This is the top cover over the stern of an underwater vehicle. It lifts off with the stern frame. Datum: hull axis, at the rear edge of the hull's upper shell; distances run aft.

- The shell ahead ends as an arch of 220 mm outside radius on a flat flange, top at +20 mm, rim at -17 mm, 290 mm to each side.
- The lower cover's lip stands inside this cover's skirt, up to the height of the axis and 283.5 mm out near the front.
- The frame's top is at +15 mm. Its edge is 275 mm out near the front and 253 mm at 221 mm aft.
- Sleeves of 12 mm stand at (262, 45) and (253, 125) on each side and locate the cover. Spacers of 20 mm stand at (45, 160), (45, 210), and 24 mm each way about (178, 190). All are 5 mm high under what holds the cover down: heads of 18 mm on the sleeves, and the tether boom and thruster pylons on the spacers.
- Three cables enter from aft, in 25 mm grommets: 56 mm up on the centre line, and 76 mm up, 46 mm to each side.
- Thruster noses of 66 mm diameter begin 51 mm aft, 178 mm out and 82 mm up.

It floods, and carries only hands and wash. Twelve a year.

Twelve a year do not pay for a steel tool, so the cover is vacuum-formed from ASA into a hollow tool, backed with glass in the arch, then trimmed, drilled and painted. The hollow tool makes the outer face exact, where it meets the shell ahead.

The arch closes as part of an ellipsoid, about 90 mm aft of the front edge, and passes inside the thruster noses. It runs into a flat flange through a 7 mm radius. The skirt drops to -17 mm with 2 degrees of draft, so the piece leaves its tool in one pull.

The wall is 4.4 mm in the 5 mm over the frame, so bolts clamp the sleeves and not the plastic. Holes round the four 12 mm sleeves are 12.5 mm and locate the cover. Those round the twelve spacers are 22 mm, so they do not fight over position. A 1 mm gap separates cover and shell.

Forming alone would leave the arch too thin to carry hands. Its skin of about 800 cm2 is drawn from an opening of 280 cm2, so a sheet that leaves 4.4 mm on the flange leaves some 1.5 mm on the arch. The arch is therefore sanded inside and backed with glass cloth and epoxy to 4.4 mm, while the skin lies in its tool and keeps its shape. Polyester resin would be cheaper, but its styrene attacks ASA. The backing runs out at the foot of the arch and leaves the flange bare, so the flange keeps its 0.6 mm of play over the frame. The model draws skin and backing as one wall.

The model, in build123d:

```python
"""Upper tail cover, cut from a model of the whole upper hull. x runs to port, y aft and z up from the hull's axis; the brief's datum, the rear edge of the shell ahead, is at y = 1400."""

import functools
from math import radians, sqrt, tan
from typing import NamedTuple
from build123d import *

UP = (0, 0, 1)
SIDES = (-1, 1)  # starboard, port
COLLAR_R = 247
HULL_R, SHELL, MOUTH_Y, MOUTH_R, SHOULDER_Y, TAIL_Y, TAIL_DEPTH = 250, 5, 415, 205, 560, 1320, 170
THROAT_Y, MOUTH_BLEND, SHOULDER_BLEND, SHOULDER_RUN = 309, 8, 60, (11, 150)  # the hull runs on as a throat from its cone to the ducts
LEDGE, LEDGE_EDGE, LEDGE_ROOT, SKIRT_Z, SKIRT_DRAFT, LEDGE_CORNER, SHELL_GAP = 20, 6, 7, -17, 2, 30, 1
LIP_INSET = 6.5
LIP_EDGE = 7
MOULDED_WALL, FORMED_WALL = 4.8, 4.4  # only a shell's outer face is exact, so its wall is thinner than its room on the frame
CORNER_FILL = 1  # added to the inside radius of the flange's edge
FLANGE_X, FLANGE_NOSE, FLANGE_REAR_Y = 290, (228, 355), 1420
SHELF_X, SHELF_Y = 266, 1636  # stern shelf
BOLT_X, BOLT_FIRST, BOLT_PITCH = 265, 590, 95
FLANGE_BOLTS = [(226, 432), (247, 498), *[(BOLT_X, BOLT_FIRST + k * BOLT_PITCH) for k in range(9)], (BOLT_X - 3, BOLT_FIRST + 9 * BOLT_PITCH), (253, 1525)]
TAIL_BOLTS = FLANGE_BOLTS[-2:]
SLEEVE_D = 12
STERN_SPACER_D = 20
SLEEVE_PLAY = 2
TAIL_SEAM, TAIL_PLAY = 1400, 0.5  # the tail comes off here, and the rack draws out aft; the short covers are located by their sleeves
GROMMETS = [(-46, 76), (0, 56), (46, 76)]
GROMMET_HOLE = 25
HAND_HOLE_W = 180
HAND_HOLE_CORNER = 40
HOOD_ANGLE = 58
HOOD_SEAM = 425
HOOD_ROOT = 3
STERN_X = 178
PYLON_Y = 1590
PYLON_BOLT = (24, 24)
BOOM_BOLTS = [(45, 1560), (45, 1610)]


class Bore(NamedTuple):
    """A drilled hole: its mouth, the way out of it, the drill and its depth; tapped or countersunk if given."""
    at: tuple
    out: tuple
    d: float
    depth: float
    tap: float = 0
    tap_depth: float = 0
    sink: float = 0
    pitch: float = 0
    through: bool = False

    def seat(self, lift=0):
        return facing(Vector(self.at) + Vector(self.out) * lift, self.out)


def facing(at, way):
    return Location(Plane(at, z_dir=way))


def drill(bores):
    """Cuts the holes from the part being built."""
    tools = []
    for b in bores:
        r, top = b.d / 2, (b.tap or b.d) / 2
        side = [(b.sink / 2, 0), (top, top - b.sink / 2)] if b.sink else [(top, 0)]
        side += [(top, -b.tap_depth), (r, -b.tap_depth)] if b.tap else []
        outline = Wire.make_polygon([(x, 0, z) for x, z in [(0, 0), *side, (r, -b.depth), (0, -b.depth - r * tan(radians(31)))]])
        tools.append(b.seat() * Solid.revolve(Face(outline), 360, Axis.Z))
    add(tools, mode=Mode.SUBTRACT)


def across(y):
    """A sketch plane with x to port and its y up, which extrudes forward from y."""
    return Plane.XZ.offset(-y)


def both(points):
    return [(s * x, y) for s in SIDES for x, y in points]


TOOL_FRONT = THROAT_Y - 30


def round_hull(inset):
    """The hull before its bow is drawn in; it steps down under the brow."""
    step_y, drop = HOOD_SEAM + inset * tan(radians(22.5)), HULL_R - COLLAR_R
    with BuildPart() as body:
        with BuildSketch():
            with BuildLine():
                Polyline((0, TAIL_Y + TAIL_DEPTH - inset), (0, TOOL_FRONT - 20), (COLLAR_R - inset, TOOL_FRONT - 20), (COLLAR_R - inset, step_y), (HULL_R - inset, step_y + drop), (HULL_R - inset, TAIL_Y))
                EllipticalCenterArc((0, TAIL_Y), HULL_R - inset, TAIL_DEPTH - inset, start_angle=0, arc_size=90)
            make_face()
        revolve(axis=Axis.Y)
    return body.part


def cheeks(inset, hooded):
    """What throat and cone take off the round hull: all round, or on each side under the hood."""
    with BuildPart() as cut:
        with BuildSketch(Plane.XY.rotated((0, 90, 0))):
            with BuildLine():
                shoulder = Vector(HULL_R - 1, SHOULDER_Y)
                side = FilletPolyline((MOUTH_R, TOOL_FRONT - 40), (MOUTH_R, MOUTH_Y), shoulder, shoulder + SHOULDER_RUN, radius=[MOUTH_BLEND, SHOULDER_BLEND])
                Polyline(side @ 1, (FLANGE_X, (side @ 1).Y), (FLANGE_X, (side @ 0).Y), side @ 0)
            make_face()
            if inset:
                offset(amount=inset, kind=Kind.INTERSECTION)
        revolve(axis=Axis.Y)
        if hooded:
            wall = Plane.YZ.rotated((0, HOOD_ANGLE, 0)).offset(-inset)
            split(bisect_by=Plane.XY)
            split(bisect_by=wall)
            outline = cut.faces().filter_by(wall)[0].edges()
            fillet([e for e in outline if abs((e % 0.5).Y) > 0.5 and Vector(e.center().X, e.center().Z).length < FLANGE_X - 1], HOOD_ROOT + inset)
            mirror(about=Plane.YZ)
    return cut.part


def flange_plan(inset):
    half = [(FLANGE_NOSE[0], TOOL_FRONT - 60), FLANGE_NOSE, (FLANGE_X, SHOULDER_Y), (FLANGE_X, FLANGE_REAR_Y), (SHELF_X, SHELF_Y)]
    with BuildSketch() as plan:
        Polygon(*half, *[(-x, y) for x, y in half[::-1]], align=None)
        fillet([v for v in plan.vertices() if v.Y > THROAT_Y], LEDGE_CORNER)
        if inset:
            offset(amount=-inset, kind=Kind.INTERSECTION)
    return plan.sketch


@functools.cache
def half_hull(upper, inset=0, below=0):
    """The solid under a shell's outer face, or under a face inset from it. The upper shell has the hood, and a skirt that is the flange's whole face."""
    rim_z, tuck, edge = (SKIRT_Z, 0, LEDGE_EDGE) if upper else (0, LIP_INSET, LIP_EDGE)
    with BuildPart() as half:
        add(round_hull(inset))
        add(cheeks(inset, upper), mode=Mode.SUBTRACT)
        split(bisect_by=Plane.XY.offset(5))
        ledge = Pos(0, 0, rim_z - below) * flange_plan(tuck + inset - below * tan(radians(SKIRT_DRAFT)))
        extrude(ledge, LEDGE - inset - rim_z + below, taper=SKIRT_DRAFT)
        split(bisect_by=across(TOOL_FRONT), keep=Keep.BOTTOM)
        middle = flange_plan(tuck + inset + 4).faces()[0]
        for at_root, radius in ((True, LEDGE_ROOT + inset), (False, edge - inset + CORNER_FILL * bool(inset))):
            deck = half.faces().filter_by(Plane.XY).sort_by(Axis.Z)[-1]
            fillet([e for e in deck.edges() if e.center().Y > TOOL_FRONT + 1 and middle.is_inside((e.center().X, e.center().Y, 0)) == at_root], radius)
    return half.part


def on_tail(x, z, lift=0):
    """A point of the tail's outer face, and its way out."""
    aft = TAIL_DEPTH * sqrt(1 - (x**2 + z**2) / HULL_R**2)
    out = Vector(x / HULL_R**2, aft / TAIL_DEPTH**2, z / HULL_R**2).normalized()
    return tuple(Vector(x, TAIL_Y + aft, z) + out * lift), tuple(out)


PYLON_BOLTS = [(STERN_X + a * PYLON_BOLT[0], PYLON_Y + b * PYLON_BOLT[1]) for a in SIDES for b in SIDES]
STERN_BOLTS = BOOM_BOLTS + PYLON_BOLTS


def ledge_holes(points, d):
    return [Bore((x, y, LEDGE + 1), UP, d, SHELL + 2) for x, y in both(points)]


UPPER_TAIL_HOLES = ledge_holes(TAIL_BOLTS, SLEEVE_D + TAIL_PLAY) + ledge_holes(STERN_BOLTS, STERN_SPACER_D + SLEEVE_PLAY) + [Bore(*on_tail(x, z, 1), GROMMET_HOLE, SHELL + 3) for x, z in GROMMETS]


def hand_hole(span):
    """An opening in the belly of the lower shell and lower cover; this cover has none."""
    with BuildSketch() as opening:
        with Locations((0, sum(span) / 2)):
            RectangleRounded(HAND_HOLE_W, span[1] - span[0], HAND_HOLE_CORNER)
    return opening.sketch


upper = True
holes = UPPER_TAIL_HOLES
hand_holes = ()
tail = True

with BuildPart() as part:
    add(half_hull(upper))
    split(bisect_by=across(THROAT_Y), keep=Keep.BOTTOM)
    add(half_hull(upper, MOULDED_WALL if upper and not tail else FORMED_WALL, 5), mode=Mode.SUBTRACT)  # in the arch, this wall is the formed skin and its glass backing together
    split(bisect_by=across(TAIL_SEAM + SHELL_GAP * tail), keep=Keep.BOTTOM if tail else Keep.TOP)
    for span in hand_holes:
        extrude(hand_hole(span), HULL_R + 1, mode=Mode.SUBTRACT)
    drill(holes)

result = part.part
```
